A picker's carriage slides on two rods, pushed by an air cylinder. The cylinder's own mounting must slide along the same rods, so that a setter can move the gripping line by hand without tools.

All axes lie in one level plane; y is measured from the middle.
- Rods: 19.98 mm diameter, at y = ±82.
- Cylinder at y = 0, on the front. Its nose is M22 x 1.5 and 15 mm long, held by a round nut of 30 mm diameter and 6 mm height.
- A shock absorber, M14 x 1.5, at y = -29, points at the carriage.
- Beams on both sides begin at y = ±110.
- Retracted, the carriage's wall stands 35 mm behind the part.
- Hand levers with M6 x 35 screws are available.
- A clip for two air tubes sits on top, with one M4 screw at y = 29.5.
- It must hold 350 N along the rods.

A plain bar does this: 6061, 214 x 40 x 24 mm, milled and anodised. It ends 3 mm short of each side beam. The cylinder pulls in the plane of the rods, so it doesn't tip the bar.

The rod bores are reamed to 20.03 mm and only then slit, so they stay round and slide freely when loose. Each slit is 2 mm wide and runs outward from the rod. A hand lever at y = ±98 closes it with its M6 screw. Each rod must hold 175 N, which at a friction of 0.15 on both sides takes about 580 N of squeeze.

The cylinder's nose passes through a 7 mm web. Its nut sits in a well 34 mm wide and 17 mm deep. Web and nut use 13 mm of the 15 mm nose, which ends inside the well.

The absorber screws through the full 24 mm, so turning it sets the stop. Between its thread and the well 5 mm of metal remains. The tube clip gets a blind M4 thread in the top.

The model, in build123d:

```python
"""Kick bracket. Its front faces -X; x = 0 lies 80 mm behind its rear face, y = 0 in the middle, z = 0 in the plane of the rods."""

import math
from build123d import *

X, Y, Z = Vector(1, 0, 0), Vector(0, 1, 0), Vector(0, 0, 1)
CUT = Mode.SUBTRACT
PITCH = {3: 0.5, 4: 0.7, 5: 0.8, 6: 1, 8: 1.25, 10: 1.5, 12: 1.75, 16: 2}
CLEAR = {3: 3.4, 4: 4.5, 5: 5.5, 6: 6.6, 8: 9, 10: 11, 16: 17.5}
CAP_HEAD = {3: 5.5, 4: 7, 5: 8.5, 6: 10, 8: 13, 10: 16, 12: 18}
SLIT = 2
ROD_D = 20
ROD_Y = 82
SIDE_Y = 110
LEVER_Y, CLAMP_H = 98, 20
BRACKET_X = (-104, -80)
NOSE_D, NOSE_WEB, NOSE_WELL = 22, 7, 34  # ISO 6432 nose M22 x 1.5, nutted behind a web
FRONT_DAMPER_Y = -29
CLIP_AT = ((-37, 63), (-94, 40))
CLIP_TURN = (-50, -90)
CLIP_SCREW = 10.5
HOLES = []  # the hole table: every drilled, tapped or bored hole enters it as it is modelled


def outline(*corners):
    """A sketch through corners (u, v) or (u, v, radius)."""
    points, runs = [Vector(c[0], c[1]) for c in corners], []
    for k, corner in enumerate(corners):
        p = points[k]
        if len(corner) < 3 or not corner[2]:
            runs.append([p])
            continue
        a, b = (points[k - 1] - p).normalized(), (points[(k + 1) % len(points)] - p).normalized()
        half = math.acos(a.dot(b)) / 2
        back = corner[2] / math.tan(half)
        runs.append([p + a * back, p + (a + b).normalized() * corner[2] * (1 / math.sin(half) - 1), p + b * back])
    edges = []
    for run, following in zip(runs, runs[1:] + runs[:1]):
        if len(run) == 3:
            edges.append(Edge.make_three_point_arc(*run))
        if (following[0] - run[-1]).length > 1e-6:
            edges.append(Edge.make_line(run[-1], following[0]))
    return Face(Wire(edges))


def rect(u0, u1, v0, v1, r=0):
    return outline((u0, v0, r), (u1, v0, r), (u1, v1, r), (u0, v1, r))


def polar(r, angle, centre=(0, 0)):
    return centre[0] + r * math.cos(math.radians(angle)), centre[1] + r * math.sin(math.radians(angle))


def on(axis, level, sketch):
    """A sketch laid across an axis: its (u, v) are (y, z) across X, (x, z) across Y and (x, y) across Z."""
    plane = Plane.YZ.offset(level) if axis == X else Plane.XZ.offset(-level) if axis == Y else Plane.XY.offset(level)
    return sketch.moved(plane.location)


def pad(axis, start, end, sketch, mode=Mode.ADD):
    return extrude(on(axis, start, sketch), abs(end - start), dir=axis * math.copysign(1, end - start), mode=mode)


def block(x0, x1, y0, y1, z0, z1, mode=Mode.ADD):
    return pad(Z, z0, z1, rect(x0, x1, y0, y1), mode)


def spun(profile, at=(0, 0, 0), way=Z):
    """The solid of a closed profile of (diameter, distance) about an axis."""
    face = on(Y, 0, outline(*[(c[0] / 2, *c[1:]) for c in profile]))
    return Solid.revolve(face, 360, Axis.Z).moved(Plane(at, z_dir=way).location)


def sink(kind, points, way, profile, **sizes):
    HOLES.extend(dict(kind=kind, at=tuple(p), way=tuple(way), **sizes) for p in points)
    add([spun([(0, profile[0][1]), *profile], p, way) for p in points], mode=CUT)


def drilled(points, way, d, depth, blind=False, countersink=0):
    mouth = [(countersink, 0), (d, (countersink - d) / 2)] if countersink else [(d, 0)]
    sink("drill", points, way, [*mouth, (d, depth), (0, depth + 0.3 * d * blind)], d=d, depth=depth, blind=blind, countersink=countersink)


def counterbored(points, way, d, depth):
    sink("counterbore", points, way, [(d, 0), (d, depth), (0, depth)], d=d, depth=depth, blind=True)


def screw_holes(points, way, size, depth, sunk=0):
    """Clearance holes for cap screws, their heads sunk so deep."""
    if sunk:
        counterbored(points, way, CAP_HEAD[size] + 1, sunk)
    drilled([Vector(p) + way * sunk for p in points], way, CLEAR[size], depth - sunk)


def tapped(points, way, d, depth, blind=True, pitch=None):
    pitch = pitch or PITCH[d]
    core, floor = round(d - pitch + 0.01, 1), depth + 2.5 * pitch
    end = [(core, depth), (core, floor), (0, floor + 0.3 * core)] if blind else [(0, depth)]
    sink("tap", points, way, [(d, 0), (d, depth), *end], d=d, depth=depth, blind=blind, pitch=pitch, core=core, floor=floor)


def bored(points, way, d, depth, blind=False, lead=0.5):
    """Bores finished to the diameter given, with a lead-in."""
    mouth = [(d + 2 * lead, 0), (d, lead)] if lead else [(d, 0)]
    sink("bore", points, way, [*mouth, (d, depth), (0, depth)], d=d, depth=depth, blind=blind, lead=lead)


def rod_clamp(x, side, end):
    """The slit and the lever's screw hole that close a bore on a guide rod."""
    block(x - 20, x + 20, side * ROD_Y, side * end, -SLIT / 2, SLIT / 2, CUT)
    screw_holes([(x, side * LEVER_Y, CLAMP_H)], -Z, 6, CLAMP_H - SLIT / 2)
    tapped([(x, side * LEVER_Y, -SLIT / 2)], -Z, 6, CLAMP_H - SLIT / 2, blind=False)


x0, x1 = BRACKET_X
with BuildPart() as part:
    pad(X, x0, x1, rect(-107, 107, -CLAMP_H, CLAMP_H, 2))
    bored([(x1, y, 0) for y in (-ROD_Y, ROD_Y)], -X, ROD_D + 0.03, x1 - x0)
    counterbored([(x1, 0, 0)], -X, NOSE_WELL, x1 - x0 - NOSE_WEB)
    bored([(x0, 0, 0)], X, NOSE_D, NOSE_WEB)
    tapped([(*polar(CLIP_SCREW, CLIP_TURN[1], CLIP_AT[1]), CLAMP_H)], -Z, 4, 10)
    tapped([(x1, FRONT_DAMPER_Y, 0)], -X, 14, x1 - x0, blind=False, pitch=1.5)
    for side in (-1, 1):
        rod_clamp((x0 + x1) / 2, side, SIDE_Y)

result = part.part
```
